Three motors under a ceiling robot's housing need a washable IP67 enclosure from below, 200 a year. Heights count from the plane of the three shoulder axes, which run tangentially 215 mm from the centre, 120° apart: the cover meets a soft seam at +157, hangs from six 16 mm posts, three short ones that end at +63 and centre it and three long ones that end at −65, and encloses drives that reach 66 mm below each axis and 228 mm along it from the arm's plane. Beside each drive an upper arm rises 44°, a 14 mm shaft swings 43° every way about a centre point at +93, and at each shoulder an 89 mm ring passes through the wall, with a 101 mm sealing lip pressing on a flat face 46 mm from the arm's plane. In the middle a 78 mm gasket presses on the cover at +130, round a 62 mm opening for the shaft's drive. The cover also carries a 22 mm release button, an M12 air union and an M5 earth screw.

The shape has to wrap three drives and stay clear of everything that moves between them, so I make three lobes under a shallow pan, with a notch for each arm and a funnel in the middle. Sheet metal would need many formed and welded pieces; a thin A356 sand casting gives it in one, with 6 mm walls (about 4 mm round the recesses of the button and the air union, and 5 mm round those under the long posts) drafted by at least 1.5°.

The pan's underside slopes 9° and the lobes' 8°, so wash water runs off. The funnel widens at 31° to a radius of 184 mm at the lobes' lowest edge. The shaft's side gets to 184 × tan 43° + 10 = 182 there, and the rounded edge brings the gap to about 3 mm.

Each shoulder has a milled pad 104 mm across for the lip, with a 92 mm hole round the ring. The fixing screws sit in recesses on 8 mm seats.

The part in CadQuery (millimetres):

```python
"""Cover."""

import math
import cadquery as cq

SECTORS = (0, 120, 240)
SHOULDER_R = 215
RIM_Z, COVER_WALL, DRAFT = 157, 6, 1.5
LOBE_APEX_Z, LOBE_SLOPE = -117, 8
LOBE_R, LOBE_TAPER, LOBE_CORNER, LOBE_EDGE = 358, 6, 27, 23
HUB_WALL_V, SIDE_AZ, SIDE_DRAFT = 44, 64, 3
PAN_R, PAN_TAPER, PAN_APEX_Z, PAN_SLOPE, PAN_EDGE = 320, 4, 6, 9, 16
NOTCH_U, NOTCH_V, NOTCH_Z, NOTCH_SLOPE, NOTCH_EDGE = 264, 56, 91, 28, 12
FUNNEL_R, FUNNEL_ANGLE, FUNNEL_EDGE = 129, 31, 12
DOME_Z, DOME_HOLE = 130, 62  # top of the funnel
BLEND = 8
PAD_D, PAD_V, PAD_HOLE = 104, 46, 92
LOBE_POST, PAN_POST = (160, 198), (261, 95)  # (u, v) and (radius, azimuth)
RECESS_D, LOBE_SEAT_Z, PAN_SEAT_Z, SEAT_T = 36, -73, 55, 8
SEAT_MARGIN, POST_PILOT = 12, (16.2, 3)  # a spot face is this much smaller than its recess; the short posts centre the cover
BUTTON_AT, BUTTON_RECESS_D, BUTTON_SEAT_Z, BUTTON_HOLE = (270, 76), 48, 58, 22.5
AIR_OUT_AT, AIR_HOLE = (270, 196), 12.5  # outlet for the tool hose
COVER_EARTH_AT, COVER_EARTH_Z = (222, 78), 62
EAR_AZ = 37
EAR_R = 412
SPOT_H = 1.5
BOSS_D = 14
PITCH = {2.5: 0.45, 3: 0.5, 4: 0.7, 5: 0.8, 6: 1, 8: 1.25, 10: 1.5, 12: 1.75}
TAP_DRILL = {2.5: 2.05, 3: 2.5, 4: 3.3, 5: 4.2, 6: 5, 8: 6.8, 10: 8.5, 12: 10.2}
EARTH_THREAD = (5, 12)


def sin(angle):
    return math.sin(math.radians(angle))


def cos(angle):
    return math.cos(math.radians(angle))


def tan(angle):
    return math.tan(math.radians(angle))


def polar(radius, azimuth):
    return radius * cos(azimuth), radius * sin(azimuth)


def turned_by(point, angle):
    return point[0] * cos(angle) - point[1] * sin(angle), point[0] * sin(angle) + point[1] * cos(angle)


def in_sectors(points, offset=0):
    return [turned_by(p, a + offset) for a in SECTORS for p in points]


LOBE_POSTS, PAN_POSTS = in_sectors([LOBE_POST]), in_sectors([polar(*PAN_POST)])


def in_each_sector(part):
    """Three copies of a part, one for each sector."""
    return part.newObject(
        [part.val().moved(cq.Location(cq.Vector(0, 0, 0), cq.Vector(0, 0, 1), a)) for a in SECTORS]
    )


def rounded(points, corner, radius):
    """A polygon with the corner nearest to a point rounded."""
    nearest = cq.selectors.NearestToPointSelector((*corner, 0))
    return cq.Sketch().polygon([*points, points[0]]).vertices(nearest).fillet(radius)


def trimmed(shape, point, normal, keep):
    """The piece of a shape that lies on one side of a plane, towards a direction."""
    wall = cq.Face.makePlane(None, None, point, normal)
    return max(list(shape.split(wall)), key=lambda piece: piece.Center().dot(keep))


def blended(body, parts, radius, top):
    """Round the edges below the top at which the parts of a body meet."""
    old = cq.Compound.makeCompound([e for part in parts for e in part.edges().vals()])

    def is_new(edge):
        point = cq.Vertex.makeVertex(*edge.positionAt(0.4).toTuple())
        return edge.positionAt(0.5).z < top - 1 and point.distance(old) > 0.01

    return body.edges().filter(is_new).fillet(radius).clean()


def holes(body, z, points, d, depth):
    """Plain holes that go down from a height."""
    return body.cut(cq.Workplane(origin=(0, 0, z)).pushPoints(points).circle(d / 2).extrude(-depth))


def tapped(body, z, points, size, depth):
    """Blind threads, drilled three pitches deeper."""
    body = holes(body, z, points, size, depth)
    return holes(body, z, points, TAP_DRILL[size], depth + 3 * PITCH[size])


def cone_below(at, z, bottom_r, top_r, height):
    """An upright cone with its top at a height."""
    return cq.Solid.makeCone(bottom_r, top_r, height, cq.Vector(*at, z - height), cq.Vector(0, 0, 1))


def lobe_outline(z, inset):
    """A drive lobe's plan at a height: between the hub wall, the outer wall and the side wall."""
    fall = RIM_Z - z
    r = LOBE_R - inset - fall * tan(LOBE_TAPER)
    hub = cq.Vector(0, -1, 0)
    side = cq.Vector(sin(SIDE_AZ), -cos(SIDE_AZ), 0)
    plan = cq.Face.makeFromWires(cq.Wire.makeCircle(r, cq.Vector(0, 0, 0), cq.Vector(0, 0, 1)))
    plan = trimmed(plan, hub * -(HUB_WALL_V + inset + fall * tan(DRAFT)), hub, hub * -1)
    plan = trimmed(plan, side * (inset + fall * tan(SIDE_DRAFT)), side, side)
    plan = plan.fillet2D(LOBE_CORNER - inset, plan.Vertices())
    return plan.moved(cq.Location(cq.Vector(0, 0, z))).outerWire()


def lobe_body(inset, top):
    apex = LOBE_APEX_Z + inset / cos(LOBE_SLOPE)
    below = (
        cq.Workplane("XZ")
        .polyline([(0, apex - 20), (EAR_R, apex - 20), (EAR_R, apex + EAR_R * tan(LOBE_SLOPE)), (0, apex)])
        .close()
        .revolve(360, (0, 0, 0), (0, 1, 0))
    )
    lobe = cq.Workplane(obj=cq.Solid.makeLoft([lobe_outline(z, inset) for z in (LOBE_APEX_Z, top)], True))
    return blended(lobe.cut(below), [lobe, below], LOBE_EDGE - inset, top)


def notch_body(inset):
    """The room in which an upper arm rises."""
    back = lambda z: NOTCH_U - inset - (RIM_Z - z) * tan(DRAFT)
    knee, top = NOTCH_Z + 0.6 * inset, RIM_Z + 40
    side = rounded(
        [(back(top), top), (back(knee), knee), (back(knee) - knee / tan(NOTCH_SLOPE), 0), (EAR_R, 0), (EAR_R, top)],
        (back(knee), knee),
        24 - inset,
    )
    block = cq.Workplane("XZ").placeSketch(side).extrude(100, both=True).solids().val()
    normal = cq.Vector(0, cos(DRAFT), -sin(DRAFT))
    notch = trimmed(block, cq.Vector(0, -NOTCH_V, RIM_Z) - normal * inset, normal, normal)
    return (
        cq.Workplane(obj=notch)
        .edges()
        .filter(lambda e: e.positionAt(0.5).x < PAN_R and 10 < e.positionAt(0.5).z < top - 10)
        .fillet(BLEND + 2 + inset)
        .clean()
    )


def cover_body(inset=0):
    """The cover's outside, or with an inset its inside: three drive lobes under a shallow pan, and the shaft's funnel."""
    top = RIM_Z + inset
    across = lambda z: 2 * (PAN_R - inset / cos(PAN_TAPER) - (RIM_Z - z) * tan(PAN_TAPER))
    apex = PAN_APEX_Z + inset / cos(PAN_SLOPE)
    corner = (apex + across(0) / 2 * tan(PAN_SLOPE)) / (1 - tan(PAN_TAPER) * tan(PAN_SLOPE))
    funnel = lambda z: 2 * (FUNNEL_R + inset / cos(FUNNEL_ANGLE) - z * tan(FUNNEL_ANGLE))
    dome = DOME_Z - COVER_WALL + inset
    lobes, notches = in_each_sector(lobe_body(inset, top)), in_each_sector(notch_body(inset))

    section = rounded(
        [
            (0, apex + 20 * tan(PAN_SLOPE)),
            (20, apex + 20 * tan(PAN_SLOPE)),
            (across(corner) / 2, corner),
            (across(top) / 2, top),
            (0, top),
        ],
        (PAN_R, corner),
        PAN_EDGE - inset,
    )
    upright = cq.Plane((0, 0, 0), (cos(EAR_AZ), sin(EAR_AZ), 0), (sin(EAR_AZ), -cos(EAR_AZ), 0))
    pan = cq.Workplane(upright).placeSketch(section).revolve(360, (0, 0, 0), (0, 1, 0))
    body = blended(pan.cut(notches), [pan, notches], NOTCH_EDGE - inset, top)
    body = blended(body.union(lobes), [body, lobes], BLEND, top)

    section = rounded(
        [(0, LOBE_APEX_Z), (funnel(LOBE_APEX_Z) / 2, LOBE_APEX_Z), (funnel(dome) / 2, dome), (0, dome)],
        (funnel(dome) / 2, dome),
        BLEND + inset,
    )
    cone = cq.Workplane("XZ").placeSketch(section).revolve(360, (0, 0, 0), (0, 1, 0))
    return blended(body.cut(cone), [body, cone], FUNNEL_EDGE - inset, top)


def cover_seats():
    """Recesses in the cover's underside: place, diameter, height of the seat, its thickness, hole."""
    return [
        *[(p, RECESS_D, LOBE_SEAT_Z, SEAT_T, 7) for p in LOBE_POSTS],
        *[(p, RECESS_D, PAN_SEAT_Z, SEAT_T, 7) for p in PAN_POSTS],
        (polar(*BUTTON_AT), BUTTON_RECESS_D, BUTTON_SEAT_Z, COVER_WALL, BUTTON_HOLE),
        (polar(*AIR_OUT_AT), RECESS_D, PAN_SEAT_Z, COVER_WALL, AIR_HOLE),
    ]


def hub_discs(v, d, depth):
    """Discs on the shoulders' axes that go into the lobes."""
    return in_each_sector(cq.Workplane("XZ", origin=(SHOULDER_R, v, 0)).circle(d / 2).extrude(-depth))


def cover_casting():
    room = cover_body(COVER_WALL)
    for at, d, z, thick, _ in cover_seats():
        rim = POST_PILOT[1] if at in PAN_POSTS else 0
        room = room.cut(cone_below(at, z + thick + rim, d / 2 + 11, d / 2 - 3, 28 + rim))
    room = holes(room, COVER_EARTH_Z, [polar(*COVER_EARTH_AT)], BOSS_D, 28)

    cover = cover_body().union(hub_discs(PAD_V, PAD_D, COVER_WALL)).cut(room)
    for at, d, z, _, _ in cover_seats():
        cover = cover.cut(cone_below(at, z - SPOT_H, d / 2 + 4, d / 2 - 4, 18 - SPOT_H))
    return cover.cut(hub_discs(PAD_V - 1, PAD_HOLE, 2 * COVER_WALL + 2))


cover = cover_casting()
cover = holes(cover, DOME_Z, [(0, 0)], DOME_HOLE, 2 * COVER_WALL)
cover = tapped(cover, COVER_EARTH_Z, [polar(*COVER_EARTH_AT)], *EARTH_THREAD)
cover = holes(cover, PAN_SEAT_Z + SEAT_T + POST_PILOT[1], PAN_POSTS, *POST_PILOT)
for at, recess, z, thick, d in cover_seats():
    cover = holes(cover, z, [at], recess - SEAT_MARGIN, SPOT_H)
    cover = holes(cover, z + thick + 1, [at], d, thick + 2)

result = cover
```
